Design the rear wall, deck, sloping nose and front wall of a tow vehicle's body. Side walls are welded on at y ±260, with 50 mm cut front corners. It must lift straight off; 60 a year.

Datum: rear wall x 0, centreline, floor. Base top z 72, front face x 943, deck z 300.
- Cover on the deck: frame 461 × 516 mm round x 596.5; from there, M6 screws at (0, ±250), (±191, ±250) and (±219, ±225). Electronics below need an opening of at least 330 × 380. Their tray, 318 × 372, is centred on x 573, and the cover's button contacts dip through the deck as far forward as x 771.
- Hook: 10 mm plate, x 82 to 268, rises through the deck. Its surround has a 15 mm slot and four M5 studs with 6.5 mm weld collars, 160 × 54 mm round x 171.5.
- Fuses at x 875, z 226, and the two M6 screws that hold the body's front down, at x 911, y ±133, all reached through the nose; lid 117 × 368, four M4 screws on 102 × 246.
- Scanner recess, behind the front wall: 232 mm wide, top z 140.
- Handle, on the front wall: two M6, 100 apart, z 175; 200 N pull, backed by a plate.
- Battery switch: y −88, z 122, on its own post inside the rear wall.

The four faces follow one another along the vehicle, so I make them from one blank with three parallel folds and no seams across the deck. It is 1.5 mm DC01, laser-cut with every opening, folded, welded to the sides and powder-coated.

The nose falls at 26 degrees from x 828, and an 80 by 330 mm opening in it gives access to the fuses and to the two front screws, which set its width. The front wall narrows to 423 mm for the cut corners.

The deck's opening is 376 by 444 mm. That passes the electronics, with 5.5 mm behind their tray and 13 mm ahead of the button contacts, and leaves 38 mm of deck at each side for the cover's clinch nuts. The hook's slot is 18 mm wide and 200 mm long, 4 mm clear at each side of the plate, so welding scatter cannot make it rub. The surround's own slot leaves 2.5 mm. The stud holes are 8 mm, so that the studs' 6.5 mm weld collars have 0.75 mm all round to take up scatter; 7 mm would leave them only 0.25 mm. M5 washers, 10 mm across, still cover the holes.

The scanner's mouth, 212 by 64 mm, and the switch's opening, 54 by 88 mm, are both open at the bottom edge. Without that the body could not lift past them.

The model, in build123d:

```python
"""Shell top. Rear wall, deck, nose and front wall from one blank."""

import math
from build123d import *

def sin(deg):
    return math.sin(math.radians(deg))


def cos(deg):
    return math.cos(math.radians(deg))


def tan(deg):
    return math.tan(math.radians(deg))


SKIN = 1.5
CLEAR = {3: 3.4, 4: 4.5, 5: 5.5, 6: 6.6, 8: 9}  # clearance holes, ISO 273 medium
CLINCH = {4: (5.4, 7.9, 2), 5: (6.4, 8.7, 2), 6: (8.7, 11, 4)}  # self-clinching nuts: hole, body, height
EDGE_BREAK, SEAM_BREAK = 0.3, 0.2  # brushed onto the cut edges; the smaller one onto the nose's slanting edges at the cut corners
BASE_TOP = 72
CORNER = 50  # the cut front corners of base and shell
PANEL_Y = -88
PANEL_W = 74
PANEL_TOP = 170
PANEL_OVERLAP = 10
SHELL_L, SHELL_HALF, DECK, NOSE_X, NOSE_SLOPE = 943, 260, 300, 828, 26
NOSE_L = (SHELL_L - NOSE_X) / cos(NOSE_SLOPE)
NOSE_Z = DECK - NOSE_L * sin(NOSE_SLOPE)
NOSE = Plane((NOSE_X, 0, DECK), (cos(NOSE_SLOPE), 0, -sin(NOSE_SLOPE)), (sin(NOSE_SLOPE), 0, cos(NOSE_SLOPE)))
FRONT_HALF = SHELL_HALF - CORNER + SKIN
DECK_OPENING = (376, 444)
MOUTH_W, MOUTH_TOP = 212, 136  # the scanner's opening
HATCH_AT = 61.5
HATCH_SCREWS = (102, 246)
HATCH_OPENING = (80, 330)
HANDLE_Z = 175
HANDLE_SCREWS = 100
COVER_REAR = 388
COVER_FRONT = 805
COVER_X = (COVER_REAR + COVER_FRONT) / 2
COVER_SCREWS = [(COVER_X + x, s * 250) for s in (-1, 1) for x in (-191, 0, 191)] + [(COVER_X + x, y) for x in (-219, 219) for y in (-225, 225)]
HITCH_X = 171.5
SLOT_W = 15
HOOK_REAR = 82
HOOK_FRONT = 268
HOOK_X, SLOT_L = (HOOK_REAR + HOOK_FRONT) / 2, HOOK_FRONT - HOOK_REAR - 4
STUDS = (160, 54)
CUT = Mode.SUBTRACT


def grid(size, at=(0, 0)):
    return [(at[0] + i * size[0] / 2, at[1] + j * size[1] / 2) for i in (-1, 1) for j in (-1, 1)]


def bent(corners, t, radii=None):
    """Section of a bent sheet: corners run along one face, and the metal lies to their left; `radii` are the inner ones."""
    radii, p = radii or [t] * len(corners), [Vector(c) for c in corners]
    ways = [(b - a).normalized() for a, b in zip(p, p[1:])]
    left = [way.rotate(Axis.Z, 90) for way in ways]
    with BuildSketch() as section:
        with BuildLine():
            for side in (0, t):
                at = p[0] + left[0] * side
                for corner, r, before, after, m, n in zip(p[1:], radii, ways, ways[1:], left, left[1:]):
                    radius = r + t if before.cross(after).Z > 0 else -r  # of the first face; positive where it turns left
                    centre = corner + (m + n) * (radius / (1 + m.dot(n)))
                    start, middle, end = [centre - normal * (radius - side) for normal in (m, (m + n).normalized(), n)]
                    Line(at, start)
                    ThreePointArc(start, middle, end)
                    at = end
                Line(at, p[-1] + left[-1] * side)
            for end in (0, -1):
                Line(p[end], p[end] + left[end] * t)
        make_face()
    return section.sketch


def cut_edges(sheet, thickness=0):
    """The square edges along a sheet's outline and openings, and its corners too if its `thickness` is given.
    Reliefs, the roots of corner seams, and the holes for screws and clinch nuts stay as cut."""
    normals, edges = {}, ShapeList()
    for face in sheet.faces():
        for edge in face.edges():
            normals.setdefault(edge, []).append(face.normal_at(edge @ 0.5))
    for edge, sides in normals.items():
        a, b, hole = sides[0], sides[-1], edge.is_closed and edge.radius < 15
        wanted = edge.length > 10 or edge.geom_type == GeomType.CIRCLE or abs(edge.length - thickness) < 0.01
        if wanted and not hole and abs(a.dot(b)) < 0.5 and not any(sheet.is_inside(edge @ 0.5 + step) for step in (a + b, (a - b) / 10)):
            edges.append(edge)
    return edges


brushed = True

flat = NOSE_L - 2 * SKIN * tan((90 - NOSE_SLOPE) / 2)  # the nose, up to its front bend
with BuildPart() as top:
    extrude(Plane.XZ * bent([(SHELL_L, BASE_TOP), (SHELL_L, NOSE_Z), (NOSE_X, DECK), (0, DECK), (0, BASE_TOP)], SKIN), amount=SHELL_HALF, both=True)
    with BuildSketch(NOSE):  # the cut corners
        Polygon(((SHELL_L - CORNER - NOSE_X) / cos(NOSE_SLOPE), SHELL_HALF), (flat, FRONT_HALF), (2 * flat, FRONT_HALF), (2 * flat, SHELL_HALF), align=None)
        mirror(about=Plane.XZ)
    extrude(amount=-DECK, mode=CUT)
    with BuildSketch(Plane.XY.offset(DECK)):  # under the cover and the hook's surround
        with Locations((COVER_X, 0)):
            RectangleRounded(*DECK_OPENING, 15)
        with Locations(*COVER_SCREWS):
            Circle(CLINCH[6][0] / 2)
        with Locations((HOOK_X, 0)):
            SlotCenterToCenter(SLOT_L, SLOT_W + 3)
        with Locations(*grid(STUDS, (HITCH_X, 0))):
            Circle(4)  # room for the studs' 6.5 mm weld collars, and for scatter
    extrude(amount=-SKIN, mode=CUT)
    with BuildSketch(NOSE):
        with Locations((HATCH_AT, 0)):
            RectangleRounded(*HATCH_OPENING, 10)
            with Locations(*grid(HATCH_SCREWS)):
                Circle(CLINCH[4][0] / 2)
    extrude(amount=-SKIN, mode=CUT)
    with BuildSketch(Plane.YZ.offset(SHELL_L)):
        with Locations((0, BASE_TOP)):
            RectangleRounded(MOUTH_W, 2 * (MOUTH_TOP - BASE_TOP), 3)
        with Locations((0, HANDLE_Z)):
            with GridLocations(HANDLE_SCREWS, 0, 2, 1):
                Circle(CLEAR[6] / 2)
    extrude(amount=-SKIN, mode=CUT)
    with BuildSketch(Plane.YZ):  # open below, so that the shell lifts off past the battery switch
        with Locations((PANEL_Y, BASE_TOP)):
            RectangleRounded(PANEL_W - 2 * PANEL_OVERLAP, 2 * (PANEL_TOP - PANEL_OVERLAP - BASE_TOP), 6)
    extrude(amount=SKIN, mode=CUT)
    if brushed:  # all but the cut corners, then their upright and their slanting edges
        chamfer(cut_edges(top.part).filter_by(lambda edge: edge.center().X < SHELL_L - CORNER or abs(edge.center().Y) < FRONT_HALF - SKIN), EDGE_BREAK)
        chamfer(cut_edges(top.part).group_by(Axis.X)[-1], EDGE_BREAK)
        chamfer(cut_edges(top.part).filter_by(GeomType.LINE).filter_by(Axis.Z, reverse=True), SEAM_BREAK)

result = top.part
```
